- Holds the fan of a bench instrument, supports its main board, which is screwed to the rear wall, and leads the cooling air. It fills the lower part of the electronics bay.
- Datum: x from the middle, y from the front, z from the bench, mm.
- Bay: floor z=15.2, bulkhead y=331.2, rear wall y=429, nuts on the side walls to x=±158.6.
- Board: 300×86×1.6, underside z=150, y=343 to 429, x=±150. Plugs and leads hang under it.
- A second half closes the bay from z=151.6 upward.
- Fan: 80×80×25, centre x=10, z=102, y=342 to 367, blowing along y. Goes in from above.
- Power supply on the rear wall: x=-97.5 to 117.5, z=22.5 to 137.5, forward to y=399. Needs air all round.
- Mains inlet: x=-127, z=48, forward to y=398, with its leads.
- Warm, dry, some vibration. 3,000 a year.

One soft block can replace the brackets for a fan and quieten it too. Expanded polypropylene, fused from beads in a two-part mould at about 55 g per litre, does that and weighs little.

The main wall runs from y = 333 to 378, which leaves 21 mm of air in front of the supply. A cheek 14 mm wide at each end reaches back to y = 427. The left one is cut away below z = 75 for the inlet's leads.

The fan drops into a slot 82 by 27 mm at the top. With 1° of draft it narrows to 79 by 24 mm at the foot, so it grips a fan of 80 by 25 without screws. A duct through the block, 66 mm wide at its foot and wider upward, leaves most of the fan's bore open.

The slot runs up to the parting face at z = 151.6, and is nowhere smaller than 82 by 27 mm above z = 146. If it stopped at z = 146, under the room for the board's leads, a lip of foam would be left over each of its two front corners, nearly 4 mm wide, 5 mm deep and 4 mm thick. Each lip would stand nearly 3 by 4 mm in the fan's way from above, and be an undercut in the mould.

The board lies in a seat 1.6 mm deep, flush with the parting face. Under it is 4 mm of room for leads, with two raised rests that keep the board from sagging.

The model, in build123d:

```python
"""Lower foam."""

import math
from build123d import *

WIDTH = 345
DEPTH = 435
HALF = WIDTH / 2
STEP = 10  # top cover and base step in by this much from the side panels
INNER = HALF - STEP
PLINTH = 14
DRAFT = 1
SHUT_DRAFT = 3  # on the sides of notches, snaps and open ends, where the mould's halves shut on each other
SHEET = 1.2
FLOOR = PLINTH + SHEET
CASE_REAR = 429
BULKHEAD_Y = 330
FAN_AT, FAN_SIZE, FAN_T = (10, 367, 102), 80, 25
BOARD_SIZE, BOARD_Z, BOARD_T = (300, 86), 150, 1.6
BOARD_Y = CASE_REAR - BOARD_SIZE[1] / 2
FOAM_X, FOAM_Y, FOAM_WALL_Y, FOAM_CHEEK = 157, (BULKHEAD_Y + SHEET + 2.1, CASE_REAR - 2), 378, 14
RIGHT = (1, 0, 0)
REAR = (0, 1, 0)
UP = (0, 0, 1)


def rect(u0, u1, v0, v1, radius=0):
    with BuildSketch() as sketch:
        with Locations(((u0 + u1) / 2, (v0 + v1) / 2)):
            RectangleRounded(abs(u1 - u0), abs(v1 - v0), radius) if radius else Rectangle(abs(u1 - u0), abs(v1 - v0))
    return sketch.sketch


def outline(points, radius=0):
    """A polygon with rounded corners; a third number gives a corner its own radius."""
    if sum(a[0] * b[1] - b[0] * a[1] for a, b in zip(points, points[1:] + points[:1])) < 0:
        points = points[::-1]
    with BuildSketch() as sketch:
        Polygon(*[p[:2] for p in points], align=None)
        for p in points:
            if r := p[2] if len(p) > 2 else radius:
                fillet(sketch.vertices().sort_by_distance((p[0], p[1], 0))[0], r)
    return sketch.sketch


def prism(sketch, start, end, axis="z", draft=0, edge=0):
    """Extrudes a sketch from start to end along x (sketch in y, z), y (x, z) or z (x, y); draft narrows it toward the end, whose edge may be rounded."""
    plane = {"x": Plane.YZ.offset(start), "y": Plane.XZ.offset(-start), "z": Plane.XY.offset(start)}[axis]
    way = Vector({"x": RIGHT, "y": REAR, "z": UP}[axis]) * math.copysign(1, end - start)
    solids = []
    for face in sketch.faces():
        solid = Solid.extrude(plane * face, way * abs(end - start))
        if draft:
            solid = solid.draft([f for f in solid.faces() if abs(f.normal_at().dot(way)) < 0.5], Plane(plane.origin, z_dir=way), draft)
        if edge:
            solid = solid.fillet(edge, solid.faces().sort_by(Axis((0, 0, 0), way))[-1].edges())
        solids.append(solid)
    return solids


def pad(*sizes, **options):
    add(prism(*sizes, **options))


def cut(*sizes, **options):
    add(prism(*sizes, **options), mode=Mode.SUBTRACT)


FOAM_SPLIT = BOARD_Z + BOARD_T


def lower_foam_rooms():
    """Board's seat, room for its leads, the fan's slot and the air's way."""
    x, y, z = FAN_AT
    seat = prism(rect(-BOARD_SIZE[0] / 2 - 0.4, BOARD_SIZE[0] / 2 + 0.4, BOARD_Y - BOARD_SIZE[1] / 2 - 0.4, DEPTH), FOAM_SPLIT, BOARD_Z, draft=SHUT_DRAFT)
    rests = [rect(x0, x1, BOARD_Y - 20, BOARD_Y - 12, 2) for x0, x1 in ((-120, -40), (60, 135))]
    leads = prism(rect(-146, 146, BOARD_Y - BOARD_SIZE[1] / 2 + 3, DEPTH) - rests, BOARD_Z, BOARD_Z - 4, draft=SHUT_DRAFT)
    slot = prism(rect(x - FAN_SIZE / 2 - 1.1, x + FAN_SIZE / 2 + 1.1, y - FAN_T - 1.1, y + 1.1), FOAM_SPLIT, z - FAN_SIZE / 2, draft=DRAFT)  # from the parting face, so that no lip hangs over the fan
    top = 33 + (FOAM_SPLIT - z + 35) * math.tan(math.radians(SHUT_DRAFT))
    duct = prism(outline([(x - top, FOAM_SPLIT, 0), (x - 33, z - 35), (x + 33, z - 35), (x + top, FOAM_SPLIT, 0)], 20), BULKHEAD_Y - 20, DEPTH + 20, "y")
    return seat + leads + slot + duct


def foam_outline(wall_y):
    near, far = FOAM_Y
    return outline([(-FOAM_X, near), (FOAM_X, near), (FOAM_X, far), (FOAM_X - FOAM_CHEEK, far), (FOAM_X - FOAM_CHEEK, wall_y), (FOAM_CHEEK - FOAM_X, wall_y), (FOAM_CHEEK - FOAM_X, far), (-FOAM_X, far)], 4)


with BuildPart() as foam:
    pad(foam_outline(FOAM_WALL_Y), FOAM_SPLIT, FLOOR, draft=DRAFT)
    for room in lower_foam_rooms():
        add(room, mode=Mode.SUBTRACT)
    cut(rect(-INNER, -130, FOAM_WALL_Y + 5, DEPTH), FLOOR, 75, draft=DRAFT)  # room for the mains inlet

result = foam.part
```
